In a lift unit, two bearing blocks hold a crankshaft. Their tops must be tied together, lined up with each other and fixed to the frame. Datum: the middle between the blocks, x along the shaft, y across it.

- The block tops are level with the tops of two cross members, 40 mm wide, at y = ±140 mm. Each member has an 8 mm slot along x, which takes M8 T-bolts anywhere.
- Each block has M8 threads at x = ±35, y = ±28 mm, and two hardened 6 mm dowels at x = ±35, y = ±14 mm, standing 8 mm proud.
- Shoulders on the blocks rise beyond x = ±51 mm.
- The blocks are placed by the dowels, and the whole group is shifted slightly on the frame before it is tightened.
- In a jam the blocks push up with 3.5 kN in all.
- Quantity: 300 a year.

A flat plate across both cross members meets all of this: 320 × 100 mm, which leaves 1 mm to each shoulder.

Its thickness follows from the jam. Half of 3.5 kN acts 112 mm from the T-bolts' row: 1.75 × 112 = 196 N m. At the block screws, two 15 mm counterbores leave 70 mm of width, and 70 × 10² / 6 = 1,167 mm³ gives 168 MPa. 6061-T6 yields at about 276 MPa, so 10 mm is enough.

The outline is laser-cut, but a laser hole is too rough to locate a dowel. The four dowel holes are therefore reamed to 6.02 mm, which lets the plate slide on while it still lines up the blocks. The block screws sit in counterbores 5 mm deep. The four T-bolt holes, at x = ±28 mm, are 9 mm wide, and the slots below leave the group free to shift along x until the nuts are tight. The plate is anodised black with the reamed holes plugged: a coat 0.015 mm thick would close them by about as much, to 6.005 mm, and the dowels measure up to 6.012 mm.

CAD program (build123d, mm):

```python
"""Upper plate."""

from build123d import *

CLEAR = {3: 3.4, 4: 4.5, 5: 5.5, 6: 6.6, 8: 9, 10: 11}  # ISO 273 medium
SLIP = 0.02
P = 40
H = P / 2
LENGTH = 590
TOWER_Y = 270
FRONT = TOWER_Y + H
REAR = LENGTH - H
TOWER_D = LENGTH - TOWER_Y
AXIS_Y = (TOWER_Y + LENGTH) / 2
PLATE_W = 100
UPPER_T = 10
PLATE_BOLT, BLOCK_SCREW_X, BLOCK_SCREW_Y, SPOT_D, SPOT_DEPTH = 28, 35, 28, 15, 5
DOWEL_D = 6
DOWEL_Y = 14
PLATE_BOLTS = [(x, y - AXIS_Y) for y in (FRONT, REAR) for x in (-PLATE_BOLT, PLATE_BOLT)]
BLOCK_SCREWS = [(x, y) for x in (-BLOCK_SCREW_X, BLOCK_SCREW_X) for y in (-BLOCK_SCREW_Y, BLOCK_SCREW_Y)]
DOWELS = [(x, y) for x in (-BLOCK_SCREW_X, BLOCK_SCREW_X) for y in (-DOWEL_Y, DOWEL_Y)]
t = UPPER_T
d = DOWEL_D + SLIP
holes = DOWELS

with BuildPart() as plate:
    with BuildSketch():
        RectangleRounded(PLATE_W, TOWER_D, 2)
    extrude(amount=t)
    with Locations(*PLATE_BOLTS):
        Hole(CLEAR[8] / 2)
    with Locations(*[(x, y, t) for x, y in BLOCK_SCREWS]):
        CounterBoreHole(CLEAR[8] / 2, SPOT_D / 2, SPOT_DEPTH)
    with Locations(*holes):
        Hole(d / 2)

result = plate.part
```
